- Job: a small door, opened by hand, that covers the valves of a wafer-handling cabinet.
- Opening in the wall: 420 wide, 475 high. Datum: its centre, at the wall's outer face, seen from outside. The hatch lies flush in it with an even gap.
- Hinge axis: upright, 201 left and 7 behind the datum. Two steel hinge eyes join the hatch 160 above and below centre. It swings out 90°.
- Two magnets of 18 N each pull on its inside, on the upright centre line, near top and bottom.
- A steel lock tongue with a 30 x 18 mm foot sits inside, 187 right and 45.5 up. The lock keeps the hatch shut while the machine runs.
- Behind the top and bottom edges 17 mm is free. Along the middle 380 mm of these edges the magnets' steel ledges stand behind the wall, with their sides 236 above and below centre.
- Opening should take under 40 N, with nothing standing proud.
- Dry indoor air; 60 a year.

Magnets have to hold it and steel fittings have to be welded on, so the hatch is mild steel sheet, DC01, 1.5 mm thick. It is laser cut, folded and powder coated; 60 a year would not pay for a press tool.

The face is 416 x 471 mm, which leaves a 2 mm gap all round. Four flanges 15 mm deep stiffen it and clear what lies behind by at least 2 mm. Beside the top and bottom flanges, though, the magnets' ledges leave only 236 - 235.5 = 0.5 mm, which paint and the scatter of folding and welding can use up. So the ledges' designer is asked to set them 1.5 mm further out, which leaves 2 mm there too. Each flange stops 3.5 mm short of the corners, so the bends don't meet and the corners need no welding.

A handle would stand proud, so a slot of 90 x 36 mm takes the fingers. It lies 100 mm right of the centre and 167.5 mm above it. The magnets pull with 36 N, 201 mm from the hinge. At the slot, 301 mm from the hinge, overcoming them takes 36 x 201 / 301 = 24 N. Drawing the lock's tongue adds to that, which is to be tested. At a second slot, 100 mm left of the centre and 101 mm from the hinge, the magnets alone would take 36 x 201 / 101 = 72 N, well over the 40 N allowed, so there is only one.

An open slot would leak cabinet air, and a hand could reach in through it to moving parts while the lock holds the hatch shut. So a closed steel cup stands behind it, folded from the same sheet, with a plate at each end, and welded on all round. It is 30 mm deep inside and reaches 25 mm below the slot so that the fingers can hook in. Its back stands 33 mm behind the face, where the cabinet leaves 60 mm free. The hinge pins can't be reached through the closed cup, so they are screwed in from behind: the wall here is itself a larger door, which stands open meanwhile.

CAD program (CadQuery, mm):

```python
"""Hatch. The origin is the datum; x points right, y up and z out of the wall.
The constants HATCH_Y.. and HATCH_Z.. are places in the cabinet: Y runs to the right, Z up from the floor."""

import cadquery as cq

SHEET, GAP = 1.5, 2  # skin thickness, which is also its bend radius; gap between panels


def folded(axis, half_width, half_length, depth):
    """A sheet along an axis ("X" or "Y"), its top at z = 0 and both its sides bent down to depth."""
    inside = half_width - SHEET
    flat = half_width - 2 * SHEET  # the bends begin here
    return (
        cq.Workplane({"X": "YZ", "Y": "XZ"}[axis])
        .workplane(offset=-half_length)
        .moveTo(half_width, -depth)
        .lineTo(half_width, -2 * SHEET)
        .tangentArcPoint((flat, 0), relative=False)
        .lineTo(-flat, 0)
        .tangentArcPoint((-half_width, -2 * SHEET), relative=False)
        .lineTo(-half_width, -depth)
        .lineTo(-inside, -depth)
        .lineTo(-inside, -2 * SHEET)
        .tangentArcPoint((-flat, -SHEET), relative=False)
        .lineTo(flat, -SHEET)
        .tangentArcPoint((inside, -2 * SHEET), relative=False)
        .lineTo(inside, -depth)
        .close()
        .extrude(2 * half_length)
    )


RELIEF = 2 * SHEET + 0.5  # a flange ends this far from the corner of a pan
PULL_W, PULL_H = 90, 36
HATCH_Y0, HATCH_Y1, HATCH_Z0, HATCH_Z1, HATCH_DEPTH = 275, 695, 143, 618, 15
HATCH_PULL_Y, HATCH_PULL_Z = 585, 548
CUP_DEPTH, CUP_DROP, CUP_RIM = 30, 25, 3  # inside: behind the skin, below the slot, and beyond its other three sides
HATCH_Y, HATCH_Z = (HATCH_Y0 + HATCH_Y1) / 2, (HATCH_Z0 + HATCH_Z1) / 2  # centre
HATCH_W, HATCH_H = (HATCH_Y1 - HATCH_Y0) / 2 - GAP, (HATCH_Z1 - HATCH_Z0) / 2 - GAP  # halves

PULL_X, PULL_Y = HATCH_PULL_Y - HATCH_Y, HATCH_PULL_Z - HATCH_Z  # the slot's centre, far from the hinge for an easy pull

pull = (
    cq.Workplane("XY")
    .pushPoints([(PULL_X, PULL_Y)])
    .rect(PULL_W, PULL_H)
    .extrude(-SHEET)
    .edges("|Z").fillet(2)
)


def cup_form(t):
    """The cup's hollow, or what reaches t outside it. It is open toward the skin, and bent along its two long back edges."""
    return (
        cq.Workplane("XY")
        .box(PULL_W + 2 * (CUP_RIM + t), PULL_H + CUP_RIM + CUP_DROP + 2 * t, CUP_DEPTH + t, centered=(True, True, False))
        .edges("|X and <Z").fillet(SHEET + t)
        .translate((PULL_X, PULL_Y + (CUP_RIM - CUP_DROP) / 2, -SHEET - CUP_DEPTH - t))
    )


cup = cup_form(SHEET).cut(cup_form(0))  # keeps hands out of the cabinet; welded on all round

hatch = (
    folded("Y", HATCH_W, HATCH_H - RELIEF, HATCH_DEPTH)
    .union(folded("X", HATCH_H, HATCH_W - RELIEF, HATCH_DEPTH))
    .cut(pull)
    .union(cup)
)

result = hatch
```
